Under the drone's belly the camera gimbal hangs on four rubber balls, to keep vibration out of the picture. You are designing the fixed plate that the balls hang from. Coordinates are from its middle, x fore and aft, y to the sides.

- **Balls:** at x ±26.3, y ±41. Each has a neck 6.5 mm across and 2 mm long for the plate.
- **Payload carrier above:** M3 threads at x ±10, y ±13.5, through a 2 mm packing plate.
- **Catch posts below:** at x ±23, y ±29.5, each drawn up by an M3 screw from beneath. They take over if a ball tears.
- **Leads:** a grommet for a 10 mm hole, 1 mm ahead of the middle.

A 6 g landing pulls down with 16 N in all. Keep it light. 1,000 a year.

The balls' necks fix the thickness at 2 mm, and everything else is holes and an outline. That makes it a laser-cut sheet with no tooling. 5052-H32 is then tumbled and anodised.

The shape is an X: a narrow waist under the carrier, an ear round each ball and a shoulder beside it for the catch post. Ears leave 3.75 mm of metal round the 6.5 mm holes. Overall it is 66.6 x 96 mm.

Two millimetres is too thin for a useful tapped thread, so the post holes are 4.3 mm, for M3 clinch nuts. The usual nut wants a hole of 4.25 to 4.33 mm, so 4.2 mm would be too tight. It also wants 4.8 mm from its centre to the sheet's edge. Shoulders that end at x ±27.5 and y ±25 would leave 4.5 mm, 0.3 mm too little, so their edges lie at x ±28 and y ±24.5 and leave 5 mm. The nut stops short of the plate's underside, where a post's 4.6 mm end would bear on a ring only 0.15 mm wide. The post's designer is asked for a collar at its top, 7 mm across and 2 mm high, which still passes the 8 mm hole in the plate under the balls. The carrier's screws pass through 3.4 mm holes.

A slot of 26 x 7 mm on each side saves weight. Beside it lies the weakest section, about 11.7 mm of metal in all. Two balls load it with 8 N x 17 mm = 136 N·mm, or about 17 MPa, far below yield.

CAD program (FreeCAD, mm):

```python
"""Upper plate."""

import math
import FreeCAD as App
import Part
from FreeCAD import Vector


def both(half):
    return -half, half


CLEAR_HOLES = {2: 2.4, 2.5: 2.9, 3: 3.4}
PYLON_SCREWS = [(x, y) for x in (-16.0, 4.0) for y in both(13.5)]
PLATE_THICK = 2.0
DAMPER_NECK = 6.5
CABLE_HOLE = (-7.0, 10.0)
PLATE_X, DAMPER_AT, POST_AT = -6.0, (26.3, 41.0), (23.0, 29.5)  # the plates' middle, and places from there
DAMPERS, POSTS = [[(PLATE_X + x, y) for x in both(at[0]) for y in both(at[1])] for at in (DAMPER_AT, POST_AT)]
PLATE_WAIST = (15.5, 20.0)
PLATE_EAR = 7.0
PLATE_SIDE = (9.0, 36.0)
PLATE_SLOT = (26.0, 7.0, 26.0)
UPPER_SHOULDER = (28.0, 24.5)  # 5 mm from the posts' middles; a clinch nut needs 4.8
CLINCH_HOLE = 4.3  # an M3 clinch nut takes 4.25 to 4.33


def outline(corners):
    """A face from (x, y, corner radius) points."""
    points = [Vector(x, y, 0) for x, y, radius in corners]
    arcs = []
    for i, (x, y, radius) in enumerate(corners):
        point = points[i]
        back = (points[i - 1] - point).normalize()
        ahead = (points[(i + 1) % len(points)] - point).normalize()
        half_angle = back.getAngle(ahead) / 2
        reach = radius / math.tan(half_angle)
        middle = (back + ahead).normalize() * (radius / math.sin(half_angle) - radius)
        arcs.append((point + back * reach, point + middle, point + ahead * reach))
    edges = []
    for i, arc in enumerate(arcs):
        edges.append(Part.LineSegment(arcs[i - 1][2], arc[0]).toShape())
        edges.append(Part.Arc(*arc).toShape())
    return Part.Face(Part.Wire(edges))


def plate_outline(quarter):
    """A plate that is alike at front and rear, and on both sides, from the corners of one quarter."""
    half = [*[(PLATE_X + x, y, r) for x, y, r in quarter], *[(PLATE_X - x, y, r) for x, y, r in reversed(quarter)]]
    return outline(half + [(x, -y, r) for x, y, r in reversed(half)])


def damper_arm(shoulder):
    """A quarter of a damper plate: its waist, a shoulder for the catch post, and an ear round the damper."""
    (waist, waist_y), (x, y), (damper_x, damper_y) = PLATE_WAIST, shoulder, DAMPER_AT
    return [(waist, waist_y, 2), (waist + 3, y, 2), (x, y, 1.5), (x, damper_y - PLATE_EAR - 1, 1.5), (damper_x + PLATE_EAR, damper_y - 4, 5),
            (damper_x + PLATE_EAR, damper_y + PLATE_EAR, PLATE_EAR - 0.5), (damper_x - 4, damper_y + PLATE_EAR, 6), (*PLATE_SIDE, 3)]


def slot(x, y, length, width):
    """A face with round ends, along x."""
    r = width / 2
    left, right = x - length / 2 + r, x + length / 2 - r
    return Part.Face(Part.Wire([
        Part.LineSegment(Vector(left, y - r, 0), Vector(right, y - r, 0)).toShape(),
        Part.Arc(Vector(right, y - r, 0), Vector(right + r, y, 0), Vector(right, y + r, 0)).toShape(),
        Part.LineSegment(Vector(right, y + r, 0), Vector(left, y + r, 0)).toShape(),
        Part.Arc(Vector(left, y + r, 0), Vector(left - r, y, 0), Vector(left, y - r, 0)).toShape(),
    ]))


figure = plate_outline(damper_arm(UPPER_SHOULDER))
screws = PYLON_SCREWS
post_hole = CLINCH_HOLE

plate = figure.extrude(Vector(0, 0, PLATE_THICK))
cuts = []
for places, diameter in ((DAMPERS, DAMPER_NECK), (screws, CLEAR_HOLES[3]), (POSTS, post_hole), ([(CABLE_HOLE[0], 0)], CABLE_HOLE[1])):
    for x, y in places:
        cuts.append(Part.makeCylinder(diameter / 2, PLATE_THICK + 2, Vector(x, y, -1)))
for y in both(PLATE_SLOT[2]):
    opening = slot(PLATE_X, y, *PLATE_SLOT[:2])
    cuts.append(opening.translated(Vector(0, 0, -1)).extrude(Vector(0, 0, PLATE_THICK + 2)))

result = plate.cut(cuts)
Part.show(result)
```
